We need the screw that sets the friction of an arm prosthesis's shoulder hinge. It presses three disc springs, 16 mm outside and 8.2 inside, with 377 N.

Measure inward from the outer face of the pressed springs. The springs fill the first 2.25 mm, on a washer whose opening is 8.7 mm across flats. A fixed nut, threaded M6 right through, runs from 3.75 to 14.55 mm. A 4 mm long M6 set screw comes up from its inner end to jam against your tip, and may not stick out. The springs sit in a turning cup, 16.5 mm inside and 19 outside, whose rim lies at 1.55 mm. The arm's cloth sleeve turns with the cup and laps over its rim: the cloth's hole is 17 mm across, and its outer face lies at 0.75 mm.

As the hinge wears, the screw goes up to 1 mm deeper; cup and cloth follow it by 0.8 mm. Fitters turn it from outside with a flat screwdriver. It shows, it touches clothing, and sweat reaches it. At most 5 mm may stand outside the springs. We build 120 a year.

The screw must load the springs without ever touching the moving cup. I turn it from 303 stainless, which cuts cleanly, and polish the head. The sulphur in 303 lets sweat pit it sooner than 304; the polish slows that, and fitters should wipe the screw dry and look for pits whenever they set it.

The head is 18.5 mm across, so it hides the cup's mouth. At full wear it still clears the cloth by 0.55 mm and the rim by 1.35. It is 4 mm high and domed over its outer half, so that cloth slides off. The slot is 1.5 mm wide and 2.4 deep.

A 7.95 mm shoulder, 2.2 mm long, centres the springs. It ends above the nut even after 1 mm of wear, so it never takes the load off them. A relief of 4.6 mm lets the thread run out; 377 N makes 23 MPa there.

The M6 thread ends 9.3 mm under the head. That puts 5.5 mm of it in the nut, and the set screw stays inside when the screw has gone 1 mm deeper.

The model, in CadQuery:

```python
"""Pivot screw. Z = 0 is the head's underside, on the springs' outer face, and Z points outward: depths are given as positive numbers, and lie at negative Z."""

import math

import cadquery as cq

PLAY = 0.05  # running fits, off the shaft
LEAD = 0.4  # lead-in chamfers
PIVOT_THREAD, PIVOT_D, PIVOT_HEAD_D, PIVOT_HEAD_H, PIVOT_SLOT = 6, 8, 18.5, 4, 1.5
PIVOT_SHOULDER = 2.2
PIVOT_LONG = 9.3
DOME_SHARE, SLOT_SHARE = 0.5, 0.6  # of a head's height
RELIEF = {12: (9.8, 2.5), 6: (4.6, 1.5), 4: (3, 1.2)}  # where a thread meets a shoulder: diameter, width


def slotted_screw(head_d, head_h, slot, steps):
    """A domed screw; steps: the shank's diameters, each with the depth that it reaches."""
    head_r = head_d / 2
    dome_h = DOME_SHARE * head_h
    dome_r = (head_r**2 + dome_h**2) / (2 * dome_h)
    dome_mid = (head_r / 2, head_h - dome_r + math.sqrt(dome_r**2 - (head_r / 2) ** 2))

    screw = (
        cq.Workplane("XZ")
        .lineTo(head_r, 0)
        .lineTo(head_r, head_h - dome_h)
        .threePointArc(dome_mid, (0, head_h))
        .close()
        .revolve(360, (0, 0, 0), (0, 1, 0))
    )
    for (_, start), (d, end) in zip([(0, 0), *steps], steps):
        screw = screw.union(cq.Workplane("XY", origin=(0, 0, -start)).circle(d / 2).extrude(start - end))
    screw = screw.faces("<Z").edges().chamfer(LEAD)
    return screw.cut(
        cq.Workplane("XY", origin=(0, 0, (1 - SLOT_SHARE) * head_h)).rect(2 * head_d, slot).extrude(head_h)
    )


head_d = PIVOT_HEAD_D
head_h = PIVOT_HEAD_H
slot = PIVOT_SLOT
shoulder_d = PIVOT_D - PLAY
shoulder = PIVOT_SHOULDER
thread = PIVOT_THREAD
long = PIVOT_LONG

neck, wide = RELIEF[thread]

result = slotted_screw(head_d, head_h, slot, [(shoulder_d, shoulder), (neck, shoulder + wide), (thread, long)])
```
